This is the beam of a belt-driven slide, 310 mm long and 40 mm wide. A carriage with 6 kg rolls along it. Sizes are in mm, from the middle and the underside.

- Holds two 8 mm hardened shafts at ±14, height 29.5, open on their outer sides.
- Rollers, 17 across and 7 wide, run there, centred at ±25; each presses with up to 73 N sideways and 51 N vertically.
- The carriage passes over the shafts with its underside at height 35.8. Its sides, from ±19 outward, reach down to 22, and the ends of the rollers' axles to 21.5.
- Belt, 15 wide: upper run at height 33.4 to 35.7, return at 10.3 to 12.6. Its clamps, also 15 wide, reach down to 28.2.
- End housings: M4 screws at ±4.5, height 21.5, reaching in 7.5; M3 at ±16.5, height 3.5, reaching in 8.5. The belt presses each housing on with up to 414 N.
- Slot-5 nuts on both sides, height 12.
- Longer versions will follow.
- Indoors; 3,000 a year.

Everything here is constant along the length, so the rail is a 6063-T6 extrusion, and a longer slide is only a longer cut. The lips leave the die open at 45°. Once the shafts are laid in, rolls close them, 1.3 mm thick, into a groove 0.04 mm tighter than the shaft. They end at ±15.2, which leaves the outer side free. The neck below stands at ±15.7, 0.8 mm clear of the rollers.

The return belt runs in a hollow 23 wide and 22 high, under a 3 mm bed. The bed's top, at 27, clears the belt clamps by 1.2 mm. Between hollow and side slot 2.2 mm of wall remains.

The screw ports are part of the section. Each is open over 60°, to the hollow or to the underside, so the die needs no separate small core. After sawing, the ends are milled square and the ports tapped 10 mm deep. Clear anodising follows, before the shafts are laid in.

The model, in FreeCAD:

```python
"""Rail."""

import math
import FreeCAD as App
import Part
from FreeCAD import Vector

M3 = 3
M3_CORE = 2.5
M4 = 4
M4_CORE = 3.3
RAIL_L, RAIL_W = 310, 40
SHOULDER_Z, NECK_Y, BED_Z = 21, 15.7, 27
RAIL_WALL, HOLLOW_Y = 2, 11.5  # the belt returns through the hollow
GUIDE_D, GUIDE_Y, GUIDE_Z = 8, 14, 29.5
LIP_T, LIP_END_Y = 1.3, 15.2
LIP_NIP = 0.04
SLOT_Z, SLOT_GAP, SLOT_LIP, SLOT_ROOM, SLOT_DEEP = 12, 5, 1.8, 8.4, 6.3  # slot 5 of the 20 mm profile series
PORT_Y, PORT_Z, PORT_BOSS, PORT_DEEP = 4.5, 21.5, 8, 10  # screw ports
CORNER_Y = 16.5
CORNER_LOW_Z = 3.5
HOUSING_H = 42
BOTH = (-1, 1)


def slope(degrees):
    return math.tan(math.radians(degrees))


def bar(points):
    """A bar as long as the rail, from the (y, z) corners of its section."""
    corners = [Vector(-RAIL_L / 2, y, z) for y, z in points]
    return Part.Face(Part.makePolygon(corners + corners[:1])).extrude(Vector(RAIL_L, 0, 0))


def box(y, z, width, height):
    """A box as long as the rail, from its low corner."""
    return Part.makeBox(RAIL_L, width, height, Vector(-RAIL_L / 2, y, z))


def rounded_box(y, z, width, height, radius):
    shape = box(y, z, width, height)
    return shape.makeFillet(radius, [e for e in shape.Edges if abs(e.Length - RAIL_L) < 1e-6])


def rod(radius, y, z, turn=0, x=-RAIL_L / 2, length=RAIL_L):
    """A cylinder along the rail, its seam turned away from the top."""
    shape = Part.makeCylinder(radius, length, Vector(x, y, z), Vector(1, 0, 0))
    return shape.rotated(Vector(x, y, z), Vector(1, 0, 0), turn)


def rail_body():
    body = rounded_box(-RAIL_W / 2, 0, RAIL_W, SHOULDER_Z, 1)
    neck = box(-NECK_Y, 0, 2 * NECK_Y, BED_Z)
    lips = [rod(GUIDE_D / 2 + LIP_T, side * GUIDE_Y, GUIDE_Z, -90 * side) for side in BOTH]
    body = body.multiFuse([neck] + lips).removeSplitter()
    # The outer side of each shaft stays open for the rollers
    for side in BOTH:
        body = body.cut(bar([(side * y, z) for y, z in [(NECK_Y, SHOULDER_Z), (RAIL_W, SHOULDER_Z), (RAIL_W, HOUSING_H), (LIP_END_Y, HOUSING_H), (LIP_END_Y, GUIDE_Z), (NECK_Y, GUIDE_Z)]]))
    for side in BOTH:
        body = body.cut(rod((GUIDE_D - LIP_NIP) / 2, side * GUIDE_Y, GUIDE_Z, -90 * side))
    # T-slots
    face, inner, floor = RAIL_W / 2, RAIL_W / 2 - SLOT_LIP, RAIL_W / 2 - SLOT_DEEP
    half = [(face, SLOT_GAP / 2), (inner, SLOT_GAP / 2), (inner, SLOT_ROOM / 2), (floor + SLOT_LIP, SLOT_ROOM / 2), (floor, SLOT_ROOM / 2 - SLOT_LIP)]
    slot = half + [(y, -z) for y, z in half[::-1]]
    for side in BOTH:
        body = body.cut(bar([(side * y, SLOT_Z + z) for y, z in slot]))
    # Hollow for the belt's return, with two screw ports hanging from the bed
    hollow = rounded_box(-HOLLOW_Y, RAIL_WALL, 2 * HOLLOW_Y, BED_Z - 1 - 2 * RAIL_WALL, 1)
    boss_r = (PORT_BOSS - 0.5) / 2
    boss_z = PORT_Z - PORT_BOSS / 2 + boss_r
    for side in BOTH:
        hollow = hollow.cut(rod(boss_r, side * PORT_Y, boss_z))
        hollow = hollow.cut(box(side * PORT_Y - boss_r, boss_z, 2 * boss_r, PORT_BOSS))
    body = body.cut(hollow)
    for y, z, core, reach in [(PORT_Y, PORT_Z, M4_CORE, PORT_BOSS / 2 + 0.5), (CORNER_Y, CORNER_LOW_Z, M3_CORE, CORNER_LOW_Z + 0.5)]:
        for side in BOTH:  # each port is open over 60 degrees
            body = body.cut(rod(core / 2, side * y, z, 180))
            body = body.cut(bar([(side * y, z), (side * y - reach * slope(30), z - reach), (side * y + reach * slope(30), z - reach)]))
    return body.removeSplitter()


rail = rail_body()
for end in BOTH:  # the ports are tapped at both ends
    x = -RAIL_L / 2 if end < 0 else RAIL_L / 2 - PORT_DEEP
    for y, z, thread in [(PORT_Y, PORT_Z, M4), (CORNER_Y, CORNER_LOW_Z, M3)]:
        for side in BOTH:
            rail = rail.cut(rod(thread / 2, side * y, z, 180, x, PORT_DEEP))

result = rail.removeSplitter()
Part.show(result)
```
